The first gear of a wheel drive in an indoor robot sits on the motor's shaft and turns a larger gear.

- Motor shaft: 8 mm, with a key 2 mm wide and 8 mm long.
- Mating gear: 63 teeth, module 1, 20 degrees, 12 mm wide, hardened. The ratio is 3.5 to 1 and the centres are 40.5 mm apart.
- Along the shaft, from the mating gear's face on the motor side: the gearbox cover ends 2.5 mm before it, and another shaft's end stands 13 mm beyond it.
- Torque: 0.8 N m lasting, 2.4 N m peak, in both directions, at up to 2,800 rpm.
- It runs in grease, in a closed case, and should be quiet enough for a ward.
- 600 a year.

63 teeth at 3.5 to 1 give 18 teeth, which also matches the 40.5 mm centres. 18 is just enough for full 20 degree teeth without undercut.

The peak of 2.4 N m at a 9 mm pitch radius is 267 N on the tooth. Over 12 mm of contact that bends its root with about 72 MPa. Strength is easy, so wear decides: each pinion tooth meets the mesh 3.5 times as often as a gear tooth. Hence 16MnCr5, turned, hobbed and case hardened, with the bore ground afterwards.

The pinion is 13 mm wide. It covers the gear's full face and 1 mm more on the motor side, and stays clear of cover and shaft end. No collar or set screw would fit in that space, so a key takes the torque. Between the keyway's corners and the tooth roots 2.6 mm of steel remain. The bore is 8.02 mm, to slide onto the shaft, with 0.5 mm chamfers. The key doesn't hold it lengthwise, so it is set on the shaft with retaining compound; loose, it could creep 1 mm and rub on the other shaft's end.

The model, in CadQuery:

```python
"""Motor pinion. z = 0 is its face on the motor side, 1 mm before the mating gear's; z runs away from the motor."""

import math
import cadquery as cq


def tan(angle):
    return math.tan(math.radians(angle))


def cos(angle):
    return math.cos(math.radians(angle))


def sin(angle):
    return math.sin(math.radians(angle))


def polar(r, angle):
    return r * cos(angle), r * sin(angle)


MODULE = 1
PINION_TEETH = 18
BACKLASH = 0.08
MOTOR_SHAFT = 8
MOTOR_KEY = 2
PINION_W = 13
KEY_DEPTH = {2: (1.2, 1), 4: (2.5, 1.8), 5: (3, 2.3)}  # in the shaft, in the hub
SLIP, LEAD_IN = 0.02, 0.5  # play of the bore on the shaft; chamfers


def gear_outline(teeth):
    """Involute teeth of 20 degrees, the first one on +x."""
    pitch = MODULE * teeth / 2
    base, root, tip = pitch * cos(20), pitch - 1.25 * MODULE, pitch + MODULE

    def half(r):
        pressure = math.acos(min(base / r, 1))
        return math.degrees((math.pi * MODULE - BACKLASH) / (4 * pitch) + tan(20) - math.radians(20) - math.tan(pressure) + pressure)

    start, step = max(base, root), 360 / teeth
    middle = (start + tip) / 2
    outline = cq.Workplane("XY").moveTo(*polar(root, -half(root)))
    for k in range(teeth):
        a = step * k
        if root < start:
            outline = outline.lineTo(*polar(start, a - half(start)))
        outline = (
            outline
            .threePointArc(polar(middle, a - half(middle)), polar(tip, a - half(tip)))
            .threePointArc(polar(tip, a), polar(tip, a + half(tip)))
            .threePointArc(polar(middle, a + half(middle)), polar(start, a + half(start)))
        )
        if root < start:
            outline = outline.lineTo(*polar(root, a + half(root)))
        outline = outline.threePointArc(polar(root, a + step / 2), polar(root, a + step - half(root)))
    return outline.close()


def keyway(bore, width):
    """DIN 6885; its corner radius of 0.2 is left out"""
    return (
        cq.Workplane("XY")
        .box(bore / 2 + KEY_DEPTH[width][1], width, 100, centered=(False, True, False))
        .translate((0, 0, -1))
    )


teeth = PINION_TEETH
width = PINION_W
bore = MOTOR_SHAFT + SLIP
key = MOTOR_KEY

around_bore = cq.selectors.BoxSelector(
    (-bore / 2 - 1, -bore / 2 - 1, -1), (bore / 2 + 1, bore / 2 + 1, width + 1), boundingbox=True
)

result = (
    gear_outline(teeth)
    .extrude(width)
    .faces(">Z").workplane(origin=(0, 0, 0))
    .hole(bore)
    .edges("%CIRCLE").edges(around_bore)
    .chamfer(LEAD_IN)
    .cut(keyway(bore, key))
)
```
